- Keeps a drone's 70 L spray tank from jumping off the rail that it rests on. One on each side.
- Datum: the tank's flat side wall, HDPE, 3.5 mm thick, which must not be pierced.
- The rail has a notch 47 mm long, from 7 to 26.5 mm off the wall.
- Two M6 screws, 30 mm apart, come in through the rail; their tips end 7 mm from the wall. The tank's shoulder is 12.5 mm above them.
- The tank's weight must stay on the rail, so the lug mustn't rest on the screws.
- The tank is 334 mm wide, may shrink by 1%, and can slide sideways. Both lugs must stay caught.
- A bump lifts each side with 350 N.
- Water and crop chemicals. 800 a year.

To join the tank without piercing it, the lug must weld to it, so it is HDPE too. I mill it from plate and hot-plate weld its back.

It is an oblong, 46 x 16 mm, and stands 22 mm off the wall. The notch leaves it 0.5 mm at each end, which locates the tank fore and aft. It reaches 15 mm into the notch. If the tank is 1% narrow and slides right over, the far lug still has over 7 mm in the notch and on its screws.

The screws stand in 7 mm holes with 0.5 mm of play all round. They hold the tank when it lifts and carry none of its weight, which stays on the rail. The holes are 19 mm deep and leave 3 mm of solid plastic at the weld.

With the 350 N about 15 mm from the wall, the weld bends with 5.3 N m. Its modulus is about 1,680 mm³, so that is 3 MPa, low for HDPE.

The model, in FreeCAD:

```python
"""Tank lug."""

import FreeCAD as App
import Part
from FreeCAD import Vector

TANK_LUG = (16, 22)
TANK_LUG_Y = (-15, 15)

LUG_HOLES = [Part.makeCylinder(7 / 2, 19, Vector(0, y, TANK_LUG[1]), Vector(0, 0, -1)) for y in TANK_LUG_Y]


def make_tank_lug():
    """Hot-plate welded on the tank's side. Two screws' tips stand free in its holes, and only keep the tank from jumping out."""
    r = TANK_LUG[0] / 2
    y0, y1 = TANK_LUG_Y
    slot = Part.Wire([
        Part.LineSegment(Vector(r, y0, 0), Vector(r, y1, 0)).toShape(),
        Part.Arc(Vector(r, y1, 0), Vector(0, y1 + r, 0), Vector(-r, y1, 0)).toShape(),
        Part.LineSegment(Vector(-r, y1, 0), Vector(-r, y0, 0)).toShape(),
        Part.Arc(Vector(-r, y0, 0), Vector(0, y0 - r, 0), Vector(r, y0, 0)).toShape(),
    ])
    part = Part.Face(slot).extrude(Vector(0, 0, TANK_LUG[1]))
    return part.cut(LUG_HOLES)


result = make_tank_lug()
Part.show(result)
```
